Design the middle housing of a 60 mm square servo motor, 64 mm long, 10,000 a year. It grips a steel stator core of 54.1 mm diameter from z = 9.8 to 35.7, measured from its front end, and must still grip it at 120 °C; peak torque is 2.2 N m, backed by a 3 mm pin from below at z = 22. Wiring 51.6 mm across, with one earth pin that stands out to a radius of 26.3 mm, follows to z = 41.9, then a 48.2 mm brake from z = 43.2. Four 1.2 mm leads must pass to an 11 mm window on top at x = -7.6, z = 50.3, under a plug seat held by two M2 screws at x = -16.9 and 1.7, z = 50.3, with a 1.5 mm peg at x = 1.7, z = 53.5. Four more M2 screws, at x = -17.6 and 2.4, z = 44.5 and 56.1, hold the plug on it. Both ends receive 53.96 mm spigots, 3.5 mm long, with O-rings. Four M3 screws run through at (±26, ±15). A 2 mm dowel at (11.5, -27) enters each end by 3 mm. Keys and M5 screw heads of 8.5 mm pass along the corners, centred at (±24.75, ±24.75).

The corner passages run the full length, so the section is constant and suits an extrusion. A casting with 1.5° draft would lean 1.7 mm over 64 mm. I use 6063-T6, which also carries the winding's heat well.

The corner notches have a 5.25 mm radius, leaving 1 mm round an M5 head. The extrusion's hole includes a shallow duct beside the brake, 1.75 mm deeper than the 49.6 mm bore, for the leads.

The front is bored to 54 mm as far as z = 35.7, where a 0.4 mm shoulder stops the core. Heated to 200 °C, the bore opens about 0.22 mm, enough to drop in a core that is 0.1 mm larger. By 120 °C the bore grows 0.06 mm more than the core, so about 0.04 mm of grip remains, or 0.02 mm in a bore at its upper limit of 54.02 mm. Even that presses at about 2 MPa on 4,400 mm² and, at a friction of 0.1, holds over 20 N m against the peak of 2.2 N m, so the pin is only a backup.

A 3.7 mm recess at the rear takes the other spigot. The plug seat's M2 threads are blind and 4.2 mm deep, so they do not open a leak. The core pin's hole does go through the 3 mm wall into the bore, so the pin is pressed in with sealant.

CAD program (CadQuery, mm):

```python
"""Stator frame."""

import math
import cadquery as cq

SIDE = 60
NOTCH_AT, NOTCH_R, LOBE_R = 19.5, 5.25, 2  # corner notches, which let a key reach the mounting screws
CLEAR = 45  # a radius outside all corners
LEAD_IN = 0.4
FLANGE_T = 8
FRAME_L = 64
Z_FRAME = FLANGE_T
SEAM = 0.8
FRAME_FIT = 54
RECESS_L = 3.7
TIES = [(x, y) for x in (26, -26) for y in (15, -15)]
TIE_HOLE = 3.5
DOWEL_AT = (11.5, -27)
DOWEL_D = 2
DOWEL_DEEP = 3.8
SHEET_T = 0.35
SHEETS = 74
STACK = SHEETS * SHEET_T
Z_CORE = 17.8
Z_CORE_END = Z_CORE + STACK
CORE_KEY_D = 3
CORE_KEY_L = 4
CORE_KEY_TIGHT = 0.03
Z_CORE_KEY = 30
FORMER_H = 4.8
BOARD_T = 1
Z_BOARD = Z_CORE_END + FORMER_H
RESIN_CAP = 1.2
Z_STATOR_END = Z_BOARD + BOARD_T + RESIN_CAP
END_BORE, WALL_BORE, DUCT_ANGLES = 53.2, 49.6, (92, 134)  # the frame round the board and round the brake, and its duct for the leads
PLUG_X, Z_PLUG = 7.6, 58.3
PLUG_SCREWS = [(x, y) for x in (10, -10) for y in (5.8, -5.8)]  # set in, so that their threads stay clear of the frame's room for the board
WINDOW_D = 11
SEAT_SCREWS = [(9.3, 0), (-9.3, 0)]
SEAT_PEG_AT = (-9.3, 3.2)


def polar(radius, angle):
    return radius * math.cos(math.radians(angle)), radius * math.sin(math.radians(angle))


def turned(points):
    """A turned solid, from the (radius, z) points of its half section."""
    return cq.Workplane("XZ").polyline(points).close().revolve(360, (0, 0, 0), (0, 1, 0))


def seat(d, mouth, floor):
    """A bore from its chamfered mouth to its floor."""
    return [(d / 2 + LEAD_IN, mouth), (d / 2, mouth + math.copysign(LEAD_IN, floor - mouth)), (d / 2, floor)]


def notched_square(length):
    """The housing's outline, extruded."""
    notches = (
        cq.Workplane("XY")
        .rarray(2 * SIDE, 2 * SIDE, 2, 2)
        .rect(2 * (SIDE - NOTCH_AT), 2 * (SIDE - NOTCH_AT))
        .extrude(length)
        .edges("|Z")
        .fillet(NOTCH_R)
    )
    return (
        cq.Workplane("XY")
        .rect(SIDE, SIDE)
        .extrude(length)
        .cut(notches)
        .edges("|Z")
        .filter(lambda e: max(abs(e.Center().x), abs(e.Center().y)) > SIDE / 2 - 0.01)
        .fillet(LOBE_R)
    )


FRAME_STEPS = [(END_BORE, Z_CORE_END), (END_BORE, Z_STATOR_END), (WALL_BORE, Z_STATOR_END)]
FRAME_BORE = seat(FRAME_FIT, 0, Z_CORE_END - Z_FRAME) + [(d / 2, z - Z_FRAME) for d, z in FRAME_STEPS]
FRAME_RECESS = seat(FRAME_FIT, FRAME_L, FRAME_L - RECESS_L) + [(WALL_BORE / 2, FRAME_L - RECESS_L)]
FRAME_TOP = cq.Plane(origin=(-PLUG_X, SIDE / 2, Z_PLUG - Z_FRAME), xDir=(-1, 0, 0), normal=(0, 1, 0))
FRAME_BOTTOM = cq.Plane(origin=(0, -SIDE / 2, Z_CORE_KEY - Z_FRAME), xDir=(1, 0, 0), normal=(0, -1, 0))
PLUG_THREAD, SEAT_PEG_HOLE = 4.2, (1.6, 2)  # blind in a wall of 5.3


def frame_hollow():
    """The extrusion's hole, with the duct that takes the stator's leads past the brake."""
    duct = (
        cq.Workplane("XY")
        .polyline([(0, 0), *[polar(CLEAR, a) for a in DUCT_ANGLES]])
        .close()
        .extrude(FRAME_L)
        .intersect(cq.Workplane("XY").circle(END_BORE / 2 - 0.05).extrude(FRAME_L))
    )
    return (
        cq.Workplane("XY")
        .circle(WALL_BORE / 2)
        .extrude(FRAME_L)
        .union(duct)
        .edges("|Z")
        .filter(lambda e: e.Center().y > 1)
        .fillet(0.6)
    )


frame = notched_square(FRAME_L).faces(">Z").edges().chamfer(SEAM).cut(frame_hollow())
for bore in (FRAME_BORE, FRAME_RECESS):
    frame = frame.cut(turned([(0, bore[0][1]), *bore, (0, bore[-1][1])]))

frame = (
    frame.copyWorkplane(cq.Workplane("XY"))
    .pushPoints(TIES)
    .circle(TIE_HOLE / 2)
    .cutThruAll()
    .pushPoints([DOWEL_AT])
    .circle(DOWEL_D / 2)
    .cutBlind(DOWEL_DEEP)
    .copyWorkplane(cq.Workplane("XY", origin=(0, 0, FRAME_L)))
    .pushPoints([DOWEL_AT])
    .circle(DOWEL_D / 2)
    .cutBlind(-DOWEL_DEEP)
)

frame = (
    frame.copyWorkplane(cq.Workplane(FRAME_TOP))
    .pushPoints([(0, 0)])
    .circle(WINDOW_D / 2)
    .cutBlind(-SIDE / 4)  # for the phase leads
    .pushPoints(PLUG_SCREWS + SEAT_SCREWS)
    .circle(1)
    .cutBlind(-PLUG_THREAD)
    .pushPoints([SEAT_PEG_AT])
    .circle(SEAT_PEG_HOLE[0] / 2)
    .cutBlind(-SEAT_PEG_HOLE[1])
    .copyWorkplane(cq.Workplane(FRAME_BOTTOM))
    .pushPoints([(0, 0)])
    .circle((CORE_KEY_D - CORE_KEY_TIGHT) / 2)
    .cutBlind(-CORE_KEY_L)
)

result = frame
```
